The body of a small air gripper holds its cylinder, levers and finger guide. Needed: 3,000 a year. Datum: middle of the rear face; x across, y forward, z thickness; mm.

- Arm plate: M4 at (x, z) (-11, 7.5) and (11, -7.5); spigot 17, 1.5 long; 3 mm pins at x ±12.
- Brackets: M4 at x ±12, y 28, both broad sides; M4 at y 22, z ±7.25, one narrow side.
- Piston 16, between y 9 and 23.45, at 0.7 MPa; its rod of 8 reaches y 50.3.
- Cap with gasket, 17 across, y 2.6 to 9, on a circlip.
- Levers 4 thick on 3 mm shafts at x ±11.45, y 45.5; 103 N each.
- Guide seat y 51.6: M2.5 at x ±4.2, z ±8.25; 2.5 dowels at x 0, z ±8.25.
- Cover lip, opening 51.9 x 21, y 40.5 to 42.3.
- Two M5 fittings; two 4 mm switches.

Every side carries holes or seats, so the body is milled from 6061-T6 flat bar. Hard anodising lets the piston run directly in the burnished bore.

Two 4.3 mm switch grooves leave 2 mm of wall to the bore, where 0.7 MPa gives 0.7 × 8 / 2 = 2.8 MPa. The rear port lies beside the cap, so a straight hole would be blocked. A lengthwise drilling and a slanted 1.6 mm hole lead to the bore at y 10 instead.

The gasket must pass the circlip groove. That groove's inner flank is therefore a 20° ramp with a rounded end, while the flank that carries the circlip stays square.

Each lever shaft bears on more than 4 mm of head either side of a 4.2 mm slot, so the pressure is about 103 / 2 / (3 × 4) = 4.3 MPa, and up to about twice that where the set screw's hole opens the bore. A wide flange backs the cover's lip. The 52.5 x 21.6 mm neck stretches the lip by 0.3 mm a side, and a rib ahead of it keeps the lip on.

The model, in build123d:

```python
"""Body."""

from math import asin, cos, degrees, hypot, radians, sin, tan
from build123d import *

PITCH = {2: 0.4, 2.5: 0.45, 3: 0.5, 4: 0.7, 5: 0.8}
TAP_DRILL = {2: 1.6, 2.5: 2.05, 3: 2.5, 4: 3.4, 5: 4.2}
EDGE = 0.25  # broken edges
LEAD_IN = 0.3
DOWEL_PRESS = 0.02
PLUG_PRESS = 0.03
REAM_SPARE = 0.5  # blind reamed holes are drilled this much deeper
BODY_W, BODY_T, SHOULDER_Y, SHOULDER_R = 34, 23.6, 39, 0.8
FLANGE_W, NECK_Y = 54.5, 40.5
NECK_W, NECK_T, NECK_R, RIB_Y = 52.5, 21.6, 1.5, 42.3  # groove for the cover's lip
RIB_W, RIB_T, HEAD_Y = 53.8, 22.8, 43.3  # rib that keeps the lip on
HEAD_W, HEAD_T, FACE_Y = 30, 14, 51.6  # head that carries levers and guide
PAD_W, PAD_T, PAD_R, PAD_ANGLE, CORNER_R = 11, 21, 1.8, 60, 1  # its wider middle, under the guide bolts
POCKET_W, POCKET_T, POCKET_R, POCKET_Y = 18, 11.8, 3.5, 29.5  # room for rod end and forks
WING_X, WING_W, WING_T, WING_R = 20.25, 9.5, 19, 2.5  # pockets in the flange
SLOT_T, SLOT_Y = 4.2, 41.5  # lever slot
WELL_W, WELL_Y = 29.4, 31  # the slot's middle runs on down to lighten the body
MOUNT_M, MOUNT_DEPTH, SIDE_DEPTH = 4, 8, 4.5
REAR_HOLES = [(-11, 7.5), (11, -7.5)]  # x, z
THROUGH_HOLES = [(-12, 28), (12, 28)]  # x, y
SIDE_HOLES = [(22, 7.25), (22, -7.25)]  # y, z
LOCATOR_D, LOCATOR_X, LOCATOR_DEPTH, LOCATOR_SLOT = 3, 12, 3, 4
RECESS_D, RECESS_DEPTH = 17, 1.6  # clear depth, down to the circlip
SENSOR_X, SENSOR_Z, SENSOR_D = 7, 9.9, 4.3
SENSOR_DEPTH = 33  # the undercut ends in the drill's point, just short of the mouth's end
MOUTH_W, MOUTH_DEPTH, MOUTH_R, MOUTH_END = 3.2, 3.9, 1.55, 36.5
GAP_CLOSED = 14.9
TRAVEL = 3
FINGER_T = 5
PIVOT_X = (GAP_CLOSED + FINGER_T + TRAVEL) / 2  # also the lever's inner arm
PIVOT_Y, OUTER_ARM = 45.5, 11
SHAFT_D = 3
SWING = degrees(asin(TRAVEL / 2 / OUTER_ARM))
STROKE = 2 * PIVOT_X * tan(radians(SWING))
BOLT_M = 2.5
BOLT_DEPTH = 6
BOLT_X = 4.2
BOLT_Z = 8.25
BOLTS = [(sx * BOLT_X, sz * BOLT_Z) for sx in (1, -1) for sz in (1, -1)]
DOWEL_D = 2.5
DOWEL_DEPTH = 3.5
DOWELS = [(0, BOLT_Z), (0, -BOLT_Z)]
SET_M = 2.5
SET_Z = 4.5
SET_SCREWS = [(PIVOT_X, SET_Z), (-PIVOT_X, -SET_Z)]
BORE, ROD_D = 16, 8
ROD_PLAY = 0.07  # the rod is ground h6; the hole's anodising takes up 0.025, which leaves 0.04 to 0.075
CLIP_GROOVE_D = 17.8
CLIP_GROOVE_W = 1.1
RECESS_OVER = 0.035  # recess and circlip groove are cut this much over size, as the anodising closes them by 0.025
RECESS_CUT_D, CLIP_CUT_D = RECESS_D + RECESS_OVER, CLIP_GROOVE_D + RECESS_OVER
CLIP_Y = RECESS_DEPTH  # the groove's flank that carries the air's thrust
GLAND_W = 2
RAMP_ANGLE, RAMP_R = 20, 1  # ISO 3601-2 lead-ins for the cap gasket, at the recess's mouth and behind the circlip groove
MOUTH_RAMP_Y = LEAD_IN / tan(radians(RAMP_ANGLE))
CLIP_RAMP_Y = CLIP_Y + CLIP_GROOVE_W + (CLIP_GROOVE_D - RECESS_D) / 2 / tan(radians(RAMP_ANGLE))
SLIDING_GLAND_H = 1.3  # piston and rod seals of 60 Shore A are squeezed 13%, so that 0.1 MPa moves them
ROD_GLAND_D = ROD_D - ROD_PLAY + 2 * SLIDING_GLAND_H
CAP_END_Y, SEAT_ANGLE = 9, 30  # the cap's cone seat also leads the piston seal in
SEAT_L = (RECESS_CUT_D - BORE) / 2 / tan(radians(SEAT_ANGLE))
BOSS_L = 1.5
LAND = 1.1
MAGNET_L = 2.5
BUMPER_L = 2
GLAND_Z = BOSS_L + LAND
MAGNET_Z = GLAND_Z + GLAND_W + LAND
BUMPER_Z = MAGNET_Z + MAGNET_L + LAND
BORE_END_Y = CAP_END_Y + BUMPER_Z + BUMPER_L + STROKE
ROD_GLAND_Y = 25.3
PORT_M, PORT_DEPTH, PORT_FLOOR = 5, 5.2, 6.6  # for studs up to 4 long
OPEN_PORT, CLOSE_PORT = (7.5, -6.5), (19, 6.5)  # y, z on the far narrow face
PLUG_X, PLUG_Z, PLUG_D, PLUG_SINK_D, PLUG_DEPTH = -12, OPEN_PORT[1], 3, 4, 3
PASSAGE_D, PASSAGE_DEPTH = 1.8, 15
ORIFICE_D, ORIFICE_Z, ORIFICE_DEPTH = 1.6, 5.6, 12.5
SLANT_Y, SLANT_ANGLE = 10, 55  # from the bore to the passage, drilled through the recess
SLANT_L = (hypot(PLUG_X, PLUG_Z) - BORE / 2) / sin(radians(SLANT_ANGLE))
TO_PLUG = Vector(PLUG_X, 0, PLUG_Z).normalized()
SLANT_AT = TO_PLUG * (BORE / 2) + Vector(0, SLANT_Y, 0)
SLANT_WAY = TO_PLUG * sin(radians(SLANT_ANGLE)) + Vector(0, cos(radians(SLANT_ANGLE)), 0)


def across(y):
    """The plane across the bore at y, facing the fingers."""
    return Plane(origin=(0, y, 0), x_dir=(1, 0, 0), z_dir=(0, 1, 0))


def facing(way, points):
    """Places for holes that enter a face with that normal."""
    return Locations(*[Plane(origin=p, z_dir=way).location for p in points])


def drill_depth(m, depth):
    """Full-size depth of the tap drill under a blind thread."""
    return depth + 2 * PITCH[m]


def sunk(d, depth):
    """A hole with a chamfered mouth."""
    CounterSinkHole(d / 2, d / 2 + EDGE, depth, counter_sink_angle=90)


def drill_point(d):
    Cone(d / 2, 0, 0.3 * d, align=(Align.CENTER, Align.CENTER, Align.MIN), mode=Mode.SUBTRACT)


def tapped(m, depth):
    """A blind thread over its tap drill."""
    sunk(m, depth)
    Hole(TAP_DRILL[m] / 2, drill_depth(m, depth))


def padded_corners(length, width):
    """Corners (x, y, radius) of head and guide: a bar with a wider middle for bolts and dowels."""
    run = (PAD_T - width) / 2 / tan(radians(PAD_ANGLE))
    quarter = [(length / 2, width / 2, CORNER_R), (PAD_W / 2 + run, width / 2, PAD_R), (PAD_W / 2, PAD_T / 2, PAD_R)]
    half = quarter + [(-x, y, r) for x, y, r in reversed(quarter)]
    return half + [(-x, -y, r) for x, y, r in half]


def padded(length, width):
    with BuildSketch() as outline:
        Polygon(*[(x, y) for x, y, r in padded_corners(length, width)], align=None)
        fillet(outline.vertices().sort_by(Axis.X)[2:-2], PAD_R)
        ends = outline.vertices().group_by(Axis.X)
        fillet(ends[0] + ends[-1], CORNER_R)
    return outline.sketch


def turned(*corners):
    """Half section of a round piece, from (diameter, z) corners."""
    with BuildSketch(Plane.XZ) as section:
        Polygon(*[(d / 2, z) for d, z in corners], align=None)
    return section.sketch


with BuildPart() as body:
    # T section
    with BuildSketch() as tee:
        Rectangle(BODY_W, SHOULDER_Y, align=(Align.CENTER, Align.MIN))
        with Locations((0, SHOULDER_Y)):
            Rectangle(FLANGE_W, NECK_Y - SHOULDER_Y, align=(Align.CENTER, Align.MIN))
        fillet(tee.vertices().group_by(Axis.Y)[1].sort_by(Axis.X)[1:3], SHOULDER_R)
    extrude(amount=BODY_T / 2, both=True)
    rims = body.edges().group_by(Axis.Z)
    chamfer((rims[0] + rims[-1]).filter_by_position(Axis.Y, 0, NECK_Y - EDGE) + rims[1].group_by(Axis.Y)[0], EDGE)

    # Cover groove, rib and head
    with BuildSketch(across(NECK_Y)):
        RectangleRounded(NECK_W, NECK_T, NECK_R)
    extrude(amount=RIB_Y - NECK_Y)
    with BuildSketch(across(RIB_Y)):
        RectangleRounded(RIB_W, RIB_T, NECK_R)
    extrude(amount=HEAD_Y - RIB_Y)
    extrude(across(HEAD_Y) * padded(HEAD_W, HEAD_T), FACE_Y - HEAD_Y)

    # Pockets and lever slot
    with BuildSketch(across(POCKET_Y)):
        RectangleRounded(POCKET_W, POCKET_T, POCKET_R)
    extrude(amount=FACE_Y - POCKET_Y, mode=Mode.SUBTRACT)
    with BuildSketch(across(NECK_Y)):
        with Locations((WING_X, 0), (-WING_X, 0)):
            RectangleRounded(WING_W, WING_T, WING_R)
    extrude(amount=HEAD_Y - NECK_Y, mode=Mode.SUBTRACT)
    with BuildSketch(across(SLOT_Y)):
        Rectangle(2 * WING_X, SLOT_T)
    extrude(amount=FACE_Y - SLOT_Y, mode=Mode.SUBTRACT)
    with BuildSketch(across(WELL_Y)):
        SlotOverall(WELL_W, SLOT_T)
    extrude(amount=SLOT_Y - WELL_Y, mode=Mode.SUBTRACT)

    # Recess and circlip groove with the gasket's lead-ins, bore, rod hole and its seal groove
    clip_end, gland_end = CLIP_Y + CLIP_GROOVE_W, ROD_GLAND_Y + GLAND_W
    cylinder = turned(
        (0, 0), (RECESS_CUT_D + 2 * LEAD_IN, 0), (RECESS_CUT_D, MOUTH_RAMP_Y),
        (RECESS_CUT_D, CLIP_Y), (CLIP_CUT_D, CLIP_Y), (CLIP_CUT_D, clip_end), (RECESS_CUT_D, CLIP_RAMP_Y),
        (RECESS_CUT_D, CAP_END_Y - SEAT_L), (BORE, CAP_END_Y), (BORE, BORE_END_Y),
        (ROD_D + 2 * LEAD_IN, BORE_END_Y), (ROD_D, BORE_END_Y + LEAD_IN),
        (ROD_D, ROD_GLAND_Y), (ROD_GLAND_D, ROD_GLAND_Y), (ROD_GLAND_D, gland_end), (ROD_D, gland_end),
        (ROD_D, POCKET_Y), (0, POCKET_Y))
    revolve(across(0).location * cylinder, Axis.Y, mode=Mode.SUBTRACT)
    for y in (MOUTH_RAMP_Y, CLIP_RAMP_Y):
        fillet(body.edges().filter_by(GeomType.CIRCLE).filter_by_position(Axis.Y, y - EDGE, y + EDGE), RAMP_R)

    # Sensor grooves
    with facing((0, -1, 0), [(x, 0, SENSOR_Z) for x in (SENSOR_X, -SENSOR_X)]):
        Hole(SENSOR_D / 2, SENSOR_DEPTH)
    with facing((0, 1, 0), [(x, SENSOR_DEPTH, SENSOR_Z) for x in (SENSOR_X, -SENSOR_X)]):
        drill_point(SENSOR_D)
    with BuildPart(mode=Mode.SUBTRACT) as mouths:
        with BuildSketch(Plane.XY.offset(BODY_T / 2 - MOUTH_DEPTH)):
            with Locations((SENSOR_X, 0), (-SENSOR_X, 0)):
                SlotOverall(2 * MOUTH_END, MOUTH_W, rotation=90)
        extrude(amount=SENSOR_D)
        fillet(mouths.edges().group_by(Axis.Z)[0], MOUTH_R)

    # Mounting holes
    with facing((0, -1, 0), [(x, 0, z) for x, z in REAR_HOLES]):
        tapped(MOUNT_M, MOUNT_DEPTH)
    with facing((0, -1, 0), [(-LOCATOR_X, 0, 0)]):
        Hole(LOCATOR_D / 2, LOCATOR_DEPTH + REAM_SPARE)
    with BuildSketch(across(0)):
        with Locations((LOCATOR_X, 0)):
            SlotOverall(LOCATOR_SLOT, LOCATOR_D)
    extrude(amount=LOCATOR_DEPTH, mode=Mode.SUBTRACT)
    for side in (1, -1):
        with facing((0, 0, side), [(x, y, side * BODY_T / 2) for x, y in THROUGH_HOLES]):
            sunk(MOUNT_M, MOUNT_DEPTH)
            Hole(TAP_DRILL[MOUNT_M] / 2, BODY_T / 2)
    with facing((1, 0, 0), [(BODY_W / 2, y, z) for y, z in SIDE_HOLES]):
        tapped(MOUNT_M, SIDE_DEPTH)

    # Ports and air ways
    with facing((-1, 0, 0), [(-BODY_W / 2, *port) for port in (OPEN_PORT, CLOSE_PORT)]):
        sunk(PORT_M, PORT_DEPTH)
        Hole(TAP_DRILL[PORT_M] / 2, PORT_FLOOR)
    with facing((-1, 0, 0), [(-BODY_W / 2, CLOSE_PORT[0], ORIFICE_Z)]):
        Hole(ORIFICE_D / 2, ORIFICE_DEPTH)
    with facing((0, -1, 0), [(PLUG_X, 0, PLUG_Z)]):
        CounterSinkHole((PLUG_D - PLUG_PRESS) / 2, PLUG_SINK_D / 2, PLUG_DEPTH, counter_sink_angle=90)
        Hole(PASSAGE_D / 2, PASSAGE_DEPTH)
    with facing(-SLANT_WAY, [SLANT_AT]):
        Hole(ORIFICE_D / 2, SLANT_L)

    # Lever shafts, set screws, guide bolts and dowels
    with facing((0, 0, 1), [(x, PIVOT_Y, HEAD_T / 2) for x in (PIVOT_X, -PIVOT_X)]):
        sunk(SHAFT_D, HEAD_T)
    with facing((0, 1, 0), [(x, FACE_Y, z) for x, z in SET_SCREWS]):
        sunk(SET_M, FACE_Y - PIVOT_Y)
    with facing((0, 1, 0), [(x, FACE_Y, z) for x, z in BOLTS]):
        tapped(BOLT_M, BOLT_DEPTH)
    with facing((0, 1, 0), [(x, FACE_Y, z) for x, z in DOWELS]):
        sunk(DOWEL_D - DOWEL_PRESS, DOWEL_DEPTH + REAM_SPARE)

result = body.part
```
